- Two of these close round the top of an arched carrying handle, one from each face. They give the hand a smooth grip and shut in a loose foam float.
- Datum: handle's mid-plane (z = 0), middle of the arch (x = 0), y up from the handle's pivot.
- Arch between them: 9 mm thick. Outer edge at y 102.5 with radius 190, inner edge at y 75.5 with radius 160.
- Locating holes in the arch: 3.1 mm at the mid-plane, widening to 3.2 at the faces, at (±53, 81), from both faces.
- The float's channel is open on one face, from x −46 to 46. On the same face a pocket 6 deep lies open round each locating hole, from x ±48 to ±58.
- Load: 50 N upward from a hand under the arch, the robot being full of water.
- Water that gets in must run out again.
- 200,000 a year.

The arch has the same outline on both faces, so one moulding serves front and back and saves a tool. It is ABS, injection moulded and parted at the mid-plane.

The half is a shallow trough, 122 long with a 1.4 wall, and fits the arch with 0.1 of clearance. The hand's 50 N press its inner wall straight on to the arch's edge, so the seam carries little of the load. The outer edges are rounded to 2.6 for the fingers, which leaves 0.9 of wall at the corner.

Two tapered pegs in the 3.1 holes locate it. It is then welded: a ridge 0.3 high runs along the seam on one side of the middle only, and the opposite half, turned round, brings the ridge for the other side. Five low ribs weld to the arch's face in the same shot.

Notches 5 wide and 1 deep at x = ±54 meet in pairs and form slots, but these drain only the 0.1 gap at the arch's edge. Once welded, the half lies flat on the arch's open face, and behind a closed face the water that seeps into the float's channel and the two pockets, about 1.2 cm³ in each pocket, could not run out. So four slots go through the half's face, 3 wide and 18 long: at x = ±45 from y 71 up, and at x = ±57 from y 67 up. Each starts just below the lowest corner of the channel or pocket behind it, and its length lets air in above the water that leaves. On the arch's other face, which is closed, the same slots lie idle.

CAD program (CadQuery, mm):

```python
"""Grip half."""

import math
import cadquery as cq

ARCH_OUT, ARCH_IN, HANDLE_T = (107, 102.5, 190, 52), (78, 75.5, 160, 29), 9  # half width, height, crown radius, corner radius
GRIP_HALF, GRIP_WALL, GRIP_SLOT_X = 61, 1.4, 54
GRIP_WELD, GRIP_PEG, GRIP_PEG_D = 0.3, (53, 81), 3  # the halves are drawn before the weld melts their energy directors and shuts the seam
GRIP_DRAINS, DRAIN_W, DRAIN_L = [(45, 71), (57, 67)], 3, 18  # lower ends of the slots through the face, just below the lowest corners of the float's channel and the pockets


def slope(degrees):
    return math.tan(math.radians(degrees))


def pair(*places):
    """Each place and its mirror image across the middle."""
    return [(side * x, *rest) for x, *rest in places for side in (1, -1)]


def drafted(outline, z0, z1, grow=0.0, draft=1.0):
    """A solid of that outline, grown by so much at z0 and narrowing toward z1."""
    ends = ((z0, grow), (z1, grow - abs(z1 - z0) * slope(draft)))
    wires = [outline(g).val().moved(cq.Location((0, 0, z))) for z, g in ends]
    return cq.Workplane(obj=cq.Solid.makeLoft(wires, True))


def oblong(x0, x1, y0, y1, r=0.0):
    """A rectangular outline that can be grown."""
    def outline(grow):
        sketch = cq.Workplane(origin=((x0 + x1) / 2, (y0 + y1) / 2, 0))
        if r:
            return sketch.rect(x1 - x0 - 2 * r, y1 - y0 - 2 * r).offset2D(r + grow)
        return sketch.rect(x1 - x0 + 2 * grow, y1 - y0 + 2 * grow)
    return outline


def pad(x0, x1, y0, y1, z0, z1, r=0.0, draft=1.0):
    """A drafted block or pocket, at full size at z0."""
    return drafted(oblong(x0, x1, y0, y1, r), z0, z1, 0, draft)


def boss(d, z0, z1, draft=0.7):
    """A drafted round boss or hole, d across at z0."""
    height = abs(z1 - z0)
    return cq.Workplane(obj=cq.Solid.makeCone(
        d / 2, d / 2 - height * slope(draft), height, cq.Vector(0, 0, z0), cq.Vector(0, 0, z1 - z0)))


def copies(body, places):
    """The body at each of those places."""
    return cq.Workplane().pushPoints(places).eachpoint(lambda loc: body.val().moved(loc))


def arch(half, top, crown, corner):
    """The ends of an arch's right corner arc, on its side and on its crown."""
    x, rise = half - corner, math.sqrt((crown - corner) ** 2 - (half - corner) ** 2)
    reach = crown / (crown - corner)
    return (half, top - crown + rise), (x * reach, top - crown + rise * reach)


def band(grow):
    """Outline of the handle's arch."""
    (xo, yo), (xo_crown, yo_crown) = arch(*(size + grow for size in ARCH_OUT))
    (xi, yi), (xi_crown, yi_crown) = arch(*(size - grow for size in ARCH_IN))
    return (
        cq.Workplane()
        .moveTo(xo, 0)
        .lineTo(xo, yo)
        .tangentArcPoint((xo_crown, yo_crown), relative=False)
        .tangentArcPoint((-xo_crown, yo_crown), relative=False)
        .tangentArcPoint((-xo, yo), relative=False)
        .lineTo(-xo, 0)
        .lineTo(-xi, 0)
        .lineTo(-xi, yi)
        .tangentArcPoint((-xi_crown, yi_crown), relative=False)
        .tangentArcPoint((xi_crown, yi_crown), relative=False)
        .tangentArcPoint((xi, yi), relative=False)
        .lineTo(xi, 0)
        .close()
    )


def grip_director():
    """The energy director along both seams of a grip half's right side; the other half brings the left."""
    middle = 0.1 + GRIP_WALL / 2
    return (
        drafted(band, 0, -GRIP_WELD, middle + GRIP_WELD + 0.05, 45)
        .cut(drafted(band, 0, -GRIP_WELD, middle - GRIP_WELD - 0.05, -45))
        .intersect(pad(0.2, GRIP_SLOT_X - 3, 0, 120, 0, -1, draft=0))
    )


high = HANDLE_T / 2

# ribs that the same shot welds to the handle
rib = pad(-0.6, 0.6, 0, 120, high - GRIP_WELD / 2, high + 1, draft=-10)
room = drafted(band, 0, high, 0.1).cut(copies(rib, [(i * GRIP_HALF / 3, 0) for i in range(-2, 3)]))

grip = (
    drafted(band, 0, high + GRIP_WALL, 0.1 + GRIP_WALL)
    .faces(">Z").edges().filter(lambda e: e.Center().y > 1).fillet(2.6)
    .cut(room)
    .intersect(pad(-GRIP_HALF, GRIP_HALF, 0, 120, 0, 8, draft=1.5))
)

# slots that drain the gap at the arch's edge
grip = grip.cut(copies(pad(-2.5, 2.5, -5, 5, 0, 1, draft=0), pair((GRIP_SLOT_X, 65))))

# slots that drain the float's channel and the pockets beside it
drain = pad(-DRAIN_W / 2, DRAIN_W / 2, 0, DRAIN_L, high - 0.5, high + GRIP_WALL + 0.5, 1)
grip = grip.cut(copies(drain, pair(*GRIP_DRAINS)))

# pegs that locate it on the handle
grip = grip.union(copies(boss(GRIP_PEG_D + 0.1, high, 1, 0.7), pair(GRIP_PEG)))

grip = grip.union(grip_director())

result = grip
```
